- Shields a thermal camera and its plug from falling powder and knocks on top of a robot.
- Datum: front left corner of the floor plate that it stands on; y runs to the rear.
- Floor plate: 39 mm wide to y 50, narrowing to 28 mm at y 58, and 86 mm long. It has 3.4 mm screw holes from below at x 7, y 30 and 78.
- A 4 mm steel pin stands at x 15, y 4, and reaches 32 mm high, to support the front.
- Camera: 19 mm wide, 22 mm long and 19 mm high, centred at x 26.8, starting at y 12 and z 4, tilted 15 degrees nose down. Its lens is right of centre and needs a free view forward and to the right. Its lead leaves at the rear and goes down through a slot in the floor plate, 9 mm wide and 16 mm long, centred at x 19, y 62.
- A moving claw passes about 4 mm beyond the left edge.
- Dry indoor air. 5 a year.

The tilted camera's highest corner is 4 + 22 sin 15° + 19 cos 15° = 28 mm up. An inside height of 30 mm clears it, and with a 4 mm roof the hood is 34 mm high. The walls are 2.4 mm, or 2.2 mm at the slant, and follow the floor plate's outline, so nothing sticks out toward the claw.

The lens needs the front open, and the right side too. That wall is cut away over the first 32 mm, under an 11 mm lip that still keeps falling powder off. This leaves the front right corner of the roof without a wall, so the steel pin enters a hole in the roof, to prop its front edge. The hole is 2 mm deep, which puts its floor 30 + 2 = 32 mm up, just where the pin ends. With a hole 2.4 mm deep the roof would have to sag 0.4 mm before it bears.

Two posts along the left wall hold M3 inserts, clear of camera and lead, and the screws come from below.

The hood is open underneath, so it is printed in PETG standing on its roof. The inside then needs no supports, and the visible top is the smooth face from the bed.

The part in CadQuery (millimetres):

```python
"""Camera hood. Its rim is z = 0 and its open front y = 0."""

import cadquery as cq

EDGE = 0.5  # lead-in chamfers
HOOD_PLAN = [(0, 0), (39, 0), (39, 50), (28, 58), (28, 86), (0, 86)]
HOOD_H = 34
HOOD_ROOF = 4
HOOD_WALL = 2.4
HOOD_PIER = 11
HOOD_LIP, HOOD_OPEN = 11, 32  # its right side is open under a lip
PILLAR_AT, HOOD_SCREWS = (15, 4), [(7, 30), (7, 78)]


def slab(x0, x1, y0, y1, z0, z1):
    return cq.Workplane(origin=(x0, y0, z0)).box(x1 - x0, y1 - y0, z1 - z0, centered=False)


def bore(start, d, depth, lead):
    """A hole from its mouth upwards, with a lead-in."""
    return (
        cq.Workplane("XZ")
        .polyline([(0, 0), (d / 2 + lead, 0), (d / 2, lead), (d / 2, depth), (0, depth)])
        .close()
        .revolve(360, (0, 0), (0, 1))
        .translate(start)
    )


(_, _), (wide, _), (_, step), (narrow, slant), (_, long), _ = HOOD_PLAN
t, roof = HOOD_WALL, HOOD_H - HOOD_ROOF

hood = cq.Workplane("XY").polyline(HOOD_PLAN).close().extrude(HOOD_H).edges("|Z").fillet(1)
inside = (
    cq.Workplane("XY")
    .polyline([(HOOD_PIER, 0), (wide - t, 0), (wide - t, step - 1), (narrow - t, slant - 1),
               (narrow - t, long - t), (t, long - t), (t, 6), (HOOD_PIER, 6)])
    .close()
    .extrude(roof)
)
side = (
    cq.Workplane("YZ", origin=(wide, 0, 0))
    .polyline([(0, 0), (HOOD_OPEN, 0), (HOOD_OPEN - 8, HOOD_H - HOOD_LIP), (0, HOOD_H - HOOD_LIP)])
    .close()
    .extrude(-(t + 0.1))
)
hood = hood.cut(inside).cut(side)

for x, y in HOOD_SCREWS:
    hood = hood.union(slab(t / 2, x + 4.5, y - 4.5, y + 4.5 + (2 if y > step else 0), 0, roof))
for x, y in HOOD_SCREWS:
    hood = hood.cut(bore((x, y, 0), 4, 8, 0.3))
hood = hood.cut(bore((*PILLAR_AT, roof), 4.2, 2, EDGE))  # its floor rests on the pin's end

result = hood
```
